Each corner castor of our mobile robot hangs outside the frame's end wall, and this part carries it. Measure outward from that wall's face and up from the ground. The castor's swivel axis is 97 mm out. Its steel mounting pad, 76 mm wide and 86 mm long, is centred there with its top at 110 mm.

The castor is rated at 1200 N; take that as the load. Its wheel trails 24 mm from the swivel axis in any direction.

A removable scanner shelf, 3 mm thick, rests on the same part with its underside at 186 mm. It is held by M4 screws at 20 and 55 mm out, and must return to the same place each time on a 4 mm dowel, 10 mm long, at 38 mm out. The robot works indoors on smooth floors. We need 800 a year.

The castor load hangs out from the wall, so I stand a plate on edge between wall and pad: 10 mm S235, laser-cut and welded to both. With the wheel trailing outward the moment at the wall is 1200 x 121 mm = 145 N m. The plate is 76 mm high there, which gives about 15 MPa.

A wheel trailing sideways is the reason for the thickness. It bends the foot with 1200 x 24 mm = 29 N m, and over 86 x 10 mm that is 20 MPa.

The top stays level for 70 mm to support the shelf, then slopes down to 20 mm high at the outer end. The 10 mm edge takes the two M4 threads, 12 mm deep, and the reamed dowel hole between them. These are drilled in one jig over the welded frame, because welding would shift holes made earlier.

The part in build123d (millimetres):

```python
"""Castor gusset. The wall's face is at x = -220 and outward is toward -x; y is the height above the ground."""

from types import SimpleNamespace as Sizes
from build123d import *

PITCH = {2.5: 0.45, 3: 0.5, 4: 0.7, 5: 0.8, 6: 1, 8: 1.25, 10: 1.5}  # metric coarse threads
HOLES = []  # hole table of the piece being built, for its drilling programs


def facing(point, out):
    """A place on a face, its z pointing out of the material."""
    return Location(Plane(point, z_dir=out))


def grid(xs, ys):
    return [(x, y) for x in xs for y in ys]


def both(value):
    return (-value, value)


def half_section(points):
    return Face(Wire.make_polygon([(r, 0, z) for r, z in points]))


def cut_holes(places, steps, **row):
    """Cuts a hole of that (radius, depth) outline at each place and enters it in the hole table."""
    tool = Solid.revolve(half_section([(0, -steps[0][1]), *((r, -depth) for r, depth in steps), (0, -steps[-1][1])][:len(steps) + 1 + bool(steps[-1][0])]), 360, Axis.Z)
    add([tool.moved(place * Rot(0, 0, 15)) for place in places], mode=Mode.SUBTRACT, clean=False)
    HOLES.extend(Sizes(**{"place": place, "tap": 0, "thread": 0, "sink": 0, "counter": None, "ream": False, "blind": False, **row}) for place in places)


def drill(places, d, depth, ream=False, blind=False):
    cut_holes(places, [(d / 2, -0.5), (d / 2, depth + (0 if blind else 0.5))], d=d, depth=depth, ream=ream, blind=blind)


def tap(places, m, depth, through=False):
    """A thread of that depth; a blind one is drilled two pitches deeper and ends in the drill's point."""
    core = round(m - PITCH[m] + 0.001, 1 if m > 2.5 else 2)
    drilled = depth if through else depth + 2 * PITCH[m]
    steps = [(m / 2, depth + 0.5)] if through else [(m / 2, depth), (core / 2, depth), (core / 2, drilled), (0, drilled + 0.3 * core)]
    cut_holes(places, [(m / 2, -0.5), *steps], d=core, depth=drilled, tap=m, thread=depth, blind=not through)


SLOT_Z = 189
SHELF_T = 3
CASTOR_X = 178
CASTOR_H = 100
FRAME_T = 10
FRAME_Y = 220
GUSSET_T = 10
GUSSET_END = 360
SHELF_SCREWS = grid(both(CASTOR_X), (-240, -275))
SHELF_DOWEL = (4, 10)
SHELF_DOWEL_Y = -258

low, top = CASTOR_H + FRAME_T, SLOT_Z - SHELF_T
with BuildPart() as gusset:
    with BuildSketch():
        Polygon((-GUSSET_END, low), (-FRAME_Y, low), (-FRAME_Y, top), (70 - GUSSET_END, top), (-GUSSET_END, low + 20), align=None)
    extrude(amount=GUSSET_T)
    tap([facing((y, top, GUSSET_T / 2), (0, 1, 0)) for y in sorted({y for _, y in SHELF_SCREWS})], 4, 12)
    drill([facing((SHELF_DOWEL_Y, top, GUSSET_T / 2), (0, 1, 0))], SHELF_DOWEL[0], SHELF_DOWEL[1] - SHELF_T + 1.5, ream=True, blind=True)

result = gusset.part
```
